A pump is lifted by a hoist at one point on its crankcase, and this is the piece that the shackle holds. The crankcase offers a flat seat, 27 mm across, with an M12 thread 25 mm deep in its middle. There is an identical seat on the underside, for pumps that are built the other way up, so the piece must move from one to the other with a single screw.

Take the seat's centre as datum. The pull should act 20 to 30 mm ahead of it, toward the pump head. The shackle's pin is up to 20 mm thick and needs the centre of its hole at least 30 mm above the seat.

The load is the whole pump, 1,100 N, pulling straight up or as much as 30 degrees forward. The pump lives outdoors in spray. We build 300 a year, one on each.

The pull has to stand ahead of the screw, which rules out a plain eyebolt. A strip of S355 steel, laser-cut 5 mm thick, bent once and zinc plated, does it cheaply.

The foot is 26 mm wide with a 13.5 mm hole for the M12 screw. It turns up through a 7.5 mm inside radius, so the upright stands 21 to 26 mm ahead. The eye is 40 mm across with a 22 mm hole, centred 35 mm above the seat, which leaves 9 mm of steel round the pin.

The forward pull is the worst case. Of 1,100 N, 550 N acts forward at the top of the hole, 43.5 mm above the middle of the foot: 23.9 Nm. On a section of 26 x 5 mm that is 221 MPa, before the upward part of the pull relieves it. The steel yields at 355 MPa.

CAD program (CadQuery, mm):

```python
"""Lifting bracket."""

import math

import cadquery as cq

M6 = (6, 1, 5)
M8 = (8, 1.25, 6.8)
M12 = (12, 1.75, 10.2)
CLEAR = {M6: 6.6, M8: 9, M12: 13.5}
EYE_T, EYE_W, EYE_D, EYE_HOLE, EYE_HIGH, EYE_AHEAD, EYE_BEND = 5, 26, 40, 22, 35, 21, 7.5

bend_y = EYE_AHEAD - EYE_BEND
bend_z = EYE_T + EYE_BEND

foot = (
    cq.Workplane("XY")
    .circle(EYE_W / 2)
    .extrude(EYE_T)
    .union(cq.Workplane("XY").center(0, bend_y / 2).rect(EYE_W, bend_y).extrude(EYE_T))
    .cut(cq.Workplane("XY").circle(CLEAR[M12] / 2).extrude(EYE_T))
)

# quarter bend from the foot up into the eye
s = math.sin(math.radians(45))
outer = EYE_BEND + EYE_T
bend = (
    cq.Workplane("YZ")
    .moveTo(bend_y, 0)
    .threePointArc((bend_y + outer * s, bend_z - outer * s), (bend_y + outer, bend_z))
    .lineTo(EYE_AHEAD, bend_z)
    .threePointArc((bend_y + EYE_BEND * s, bend_z - EYE_BEND * s), (bend_y, EYE_T))
    .close()
    .extrude(EYE_W / 2, both=True)
)

crown_x = EYE_D / 2 * math.cos(math.radians(18))
crown_z = EYE_HIGH - EYE_D / 2 * math.sin(math.radians(18))
eye = (
    cq.Workplane("XZ", origin=(0, EYE_AHEAD, 0))
    .moveTo(-EYE_W / 2, bend_z)
    .lineTo(EYE_W / 2, bend_z)
    .lineTo(crown_x, crown_z)
    .threePointArc((0, EYE_HIGH + EYE_D / 2), (-crown_x, crown_z))
    .close()
    .moveTo(0, EYE_HIGH)
    .circle(EYE_HOLE / 2)
    .extrude(-EYE_T)
)

result = foot.union(bend).union(eye)
```
